This line takes expanded propane from a solenoid valve on the kiosk's base up to the freezing cylinder. It runs below freezing, may see 19 bar at standstill and gets 6 mm of foam lagging. 120 a year.

Datum is the face of the valve's outlet, which looks right. Its socket takes 6 mm tube, 8 mm deep. The cylinder's inlet stub also looks right and takes 6 mm tube 8 mm deep. Its end lies 65 mm left, 28 mm forward and 428 mm up.

Obstacles: a frame rail crosses from 18 to 48 mm forward, between 313 and 343 mm up. A motor 156 mm in diameter lies crosswise with its axis 75 mm back and 378 mm up, and ends 17 mm right of the datum. Frame posts begin 83 mm to the right. Both ends are brazed.

Both sockets look the same way, so the line has to leave to the right, climb and come back. Copper tube 6 x 0.8 bends cold and brazes into both. At 19 bar its wall sees 1.9 x 2.2 / 0.8 = 5 MPa, so pressure doesn't decide the thickness.

The riser stands 31 mm to the right of the valve's face. That leaves 11 mm from the tube to the motor's end, and 5 mm once it is lagged. It climbs in the plane of the valve's outlet, which clears the rail in front by 15 mm, or 9 mm once lagged. A riser in the inlet's own plane would run into that rail. Only above it does the line slant 28 mm forward and then run straight into the stub.

That makes three bends, all of 15 mm radius, so one former does them. The developed length is about 570 mm. The long free riser also gives a little when the ends don't quite line up for brazing.

CAD program (FreeCAD, mm):

```python
"""Cylinder feed, in the kiosk's coordinates: x points right, y back and z up from the floor.
The brief's datum, the face of the valve's outlet, lies at (255, 218, 137)."""

import FreeCAD as App
import Part
from FreeCAD import Vector
from math import cos, radians, sin, tan


def polar(centre, radius, angle):
    return (centre[0] + radius * cos(radians(angle)), centre[1] + radius * sin(radians(angle)))


CASTOR_H = 108  # total height, floor to plate top
BASE_T = 4
FLOOR_Z = CASTOR_H + BASE_T
PIVOT = (-102, -280)
REACH = 220
AT_NOZZLE = 75
AXIS_X, NOZZLE_Y = polar(PIVOT, REACH, AT_NOZZLE)
AXIS_Z = 565
HOPPER_Z = (105, 275)
PIPE_D = 8
COPPER_WALL = 0.8
COIL_X = 135
STUB_X = 235
COIL_PATH = [(x, y, HOPPER_Z[0] - PIPE_D / 2) for x, y in [(STUB_X, 30), (-COIL_X, 30), (-COIL_X, 85), (COIL_X, 85), (COIL_X, 140), (-COIL_X, 140), (-COIL_X, 195), (STUB_X, 195)]]
JACKET_FEED_Y = 190
LIQUID_D = 6
SOLENOID_AT = (240, 230)
SOLENOID_PORT_Z = 25
LIQUID_R = 15
COIL_END = (AXIS_X + STUB_X - 8, AXIS_Z + COIL_PATH[0][2])
PORT_AT = FLOOR_Z + SOLENOID_PORT_Z
CYLINDER_FEED = [(x, SOLENOID_AT[1] - 12, z) for x, z in ((SOLENOID_AT[0] + 7, PORT_AT), (286, PORT_AT), (286, AXIS_Z))] + [(x, JACKET_FEED_Y, AXIS_Z) for x in (250, COIL_END[0])]
path = [Vector(*p) for p in CYLINDER_FEED]
d = LIQUID_D
wall = COPPER_WALL
radius = LIQUID_R

# centre line: straight runs joined by tangent arcs
edges = []
start = path[0]
for before, corner, after in zip(path, path[1:], path[2:]):
    u = (before - corner).normalize()
    v = (after - corner).normalize()
    half = u.getAngle(v) / 2
    bisector = (u + v).normalize()
    arc_start = corner + u * (radius / tan(half))
    arc_mid = corner + bisector * (radius / sin(half) - radius)
    arc_end = corner + v * (radius / tan(half))
    edges.append(Part.LineSegment(start, arc_start).toShape())
    edges.append(Part.Arc(arc_start, arc_mid, arc_end).toShape())
    start = arc_end
edges.append(Part.LineSegment(start, path[-1]).toShape())
line = Part.Wire(edges)


def sweep(r):
    profile = Part.Wire([Part.makeCircle(r, path[0], path[1] - path[0])])
    return line.makePipeShell([profile], True, False)


result = sweep(d / 2).cut(sweep(d / 2 - wall))
Part.show(result)
```
